Keep splash water out of a robot wrist, between its cast housing and its plastic cap.
- The housing is a Ø76 barrel cut off at 21° to square, so its rim is an oval. The rim is about 3 mm wide.
- The cap has a matching rebate, about 0.3 mm larger than the barrel on radius. Its floor is 2.5 mm wide seen along the barrel, and its wall runs along the barrel, 1.6 mm deep square to the rim.
- With the cap's screws seated, 2.0 mm remains between the rebate's floor and the rim.
- Three M3 screws close the cap, so the pressure must stay low or the cap will bow between them.
- The seal must stay with the cap when a technician takes it off, and work again afterwards. 12,000 a year.
- 0 to 50 °C.

Solid rubber squeezed by a third would bow a cap held by three screws. Closed-cell foam seals at a far lower pressure and keeps water out of its pores. I take self-adhesive sheet, 3 mm thick, which the 2 mm room squeezes by that third.

A flat ring can be die-cut from sheet, so it needs no mould. Its outline is the barrel's slanted section: 76 mm across, and 76 / cos 21° = 81.4 mm long. It so drops into the rebate with 0.3 mm to spare at the sides, and can go in only along the oval. At the ends the rebate's wall leans 21° to the ring's square edge. That takes 1.6 × tan 21° = 0.6 mm of the length and leaves less than 0.1 mm at each end, which soft foam forgives.

The ring is 3.5 mm wide seen along the barrel, a little more than the rim, so a slightly misplaced ring still covers it. The adhesive side goes in the cap, and the foam comes off with it. The rebate's floor backs only the ring's outer 2.2 mm: that band sticks and is squeezed, and the inner 1.3 mm hangs free.

The model, in CadQuery:

```python
"""Small gasket."""

import math
import cadquery as cq

SMALL_R = 38
SLANT = 21  # of the rear opening
GASKET_T = 3
GASKET_W = 3.5


def cos(degrees):
    return math.cos(math.radians(degrees))


outer, inner = SMALL_R, SMALL_R - GASKET_W

result = (
    cq.Workplane("XY")
    .ellipse(outer / cos(SLANT), outer)
    .ellipse(inner / cos(SLANT), inner)
    .extrude(GASKET_T)
)
```
